Under an outdoor electric vehicle hangs a sealed battery case, and this part is its floor and long sides. From the middle of the case's underside, four hanger plates, each 120 mm wide, touch the sides at 425 mm to left and right and 600 mm fore and aft, from 80 mm up. A sealing frame, 850 × 1,600 mm outside, rests on top at 262 mm, and flat plates close both ends. Inside, eight modules of 52 kg each stand on two lengthwise bearers, whose middles lie 368 mm from the centre line. Spray and stones come from below. One goes into each of 20 vehicles a year.

The tray must carry 416 kg and stay tight from below. I fold it as one U from 3 mm S235: two bends, no seam along the floor and no holes. Only the ends and the top are left to seal by welding, and mild steel sheet does this without tooling.

The outside is 850 mm wide, so the sides lie flat on the hangers, and 262 mm high, so their edges carry the sealing frame. The length is the frame's 1,600 mm. The bends have a 3 mm inside radius.

The modules' weight comes down close to the sides, 54 mm from their inner faces. Half of it, 2.04 kN, then bends the floor by 110 N m along 1,600 mm. At 3 mm that is 110,000/2,400 = 46 MPa standing, which leaves room for bumps. The case is painted after welding.

CAD program (FreeCAD, mm):

```python
"""Battery tray."""

import FreeCAD as App
import Part
from FreeCAD import Vector

SKIN = 3
BATTERY = (850, 1600, 262)


def rounded_block(width, length, height, bottom, radius):
    """A block centred on the Z axis, its two long bottom edges rounded."""
    block = Part.makeBox(width, length, height, Vector(-width / 2, -length / 2, bottom))
    edges = [
        e for e in block.Edges
        if abs(e.CenterOfMass.z - bottom) < 1e-6 and abs(e.CenterOfMass.y) < 1e-6
    ]
    return block.makeFillet(radius, edges)


outside = rounded_block(BATTERY[0], BATTERY[1], BATTERY[2], 0, 2 * SKIN)
# the inside runs out past the open ends and the top
inside = rounded_block(BATTERY[0] - 2 * SKIN, BATTERY[1] + 20, BATTERY[2] + 10, SKIN, SKIN)

result = outside.cut(inside)
Part.show(result)
```
